- Guides a tier of a stackable home battery as two people lower it onto the one below, then holds it there. Heights count from the flat face that the boss stands on.
- Below: a steel seat tapped M6. Its thread starts 1.2 to 3.4 mm under the face, beneath sheet and a ring with 6.1 to 7.2 mm holes.
- Above: a sleeve of 15 mm bore. At rest its mouth is 13.5 mm up, with a 1 mm bevel.
- Electrical contacts touch with 11 mm still to go. By then the tier must be centred within 0.5 mm either way.
- An M5 lock screw enters from the side at 24 mm. Its tip stops 3.8 to 4 mm from the axis.
- Worst load: a locked stack lifted by its top tier, 144 kg × 9.81 / 4 = 353 N upward.
- Fitted and removed with hand tools, in dry rooms.
- 12,000 a year.

Everything but one cross hole is round, so I turn the boss from free-cutting steel and zinc it.

- **Diameter 14 mm:** leaves 0.5 mm either way in the sleeve. It runs up to 40 mm, so it enters the full bore with 40 − 14.5 = 25.5 mm to go, well before the contacts touch.
- **Nose:** tapers to 6 mm over the top 8 mm. With the 17 mm mouth it catches a tier that is 5.5 mm off.
- **Groove:** 6 mm wide and 7 mm in diameter, centred at 24 mm. It runs all round because the thread may stop at any angle. The screw tip reaches at least 2.5 mm under the shoulder.
- **Stud:** M6, 10 mm long, with a 4.6 mm relief so that the shoulder seats flat. The one-sided screw can double the pull there: 2 × 353 N / 16.6 mm² = 43 MPa.
- **Cross hole:** 5 mm, at 7 mm height, for a tommy bar.

CAD program (build123d, mm):

```python
"""Locating boss."""

from build123d import *

BOSS_D = 14
BOSS_H = 48
GROOVE_D = 7
GROOVE_W = 6
BOSS_TIP, BOSS_NOSE, BOSS_STUD, BOSS_CHAMFER, RELIEF_D, RELIEF_W, TOMMY_D, TOMMY_Z = 6, 8, 10, 0.7, 4.6, 2, 5, 7
LOCK_Z = 24
HANGING = (Align.CENTER, Align.CENTER, Align.MAX)


def rounds(d, places):
    with BuildSketch() as sketch:
        with Locations(*places):
            Circle(d / 2)
    return sketch.sketch


def pierce(plane, *sketches, depth=3):
    """Cuts the sketches to this depth on both sides of the plane."""
    for sketch in sketches:
        extrude(plane * sketch, amount=depth, both=True, mode=Mode.SUBTRACT)


def turned(*profile):
    """A round piece from its half section (radius, z)."""
    with BuildPart() as part:
        with BuildSketch(Plane.XZ):
            Polygon(*profile, align=None)
        revolve(axis=Axis.Z)
    return part.part


d = BOSS_D

r, neck, low, high = d / 2, GROOVE_D / 2, LOCK_Z - GROOVE_W / 2, LOCK_Z + GROOVE_W / 2
with BuildPart() as boss:
    add(turned((0, 0), (r, 0), (r, low), (neck, low), (neck, high), (r, high), (r, BOSS_H - BOSS_NOSE), (BOSS_TIP / 2, BOSS_H), (0, BOSS_H)))
    add(turned((0, -BOSS_STUD), (3 - BOSS_CHAMFER, -BOSS_STUD), (3, BOSS_CHAMFER - BOSS_STUD), (3, -RELIEF_W), (0, -RELIEF_W)))  # M6
    Cylinder(RELIEF_D / 2, RELIEF_W, align=HANGING)
    pierce(Plane.XZ, rounds(TOMMY_D, [(0, TOMMY_Z)]), depth=BOSS_D)  # for a tommy bar

result = boss.part
```
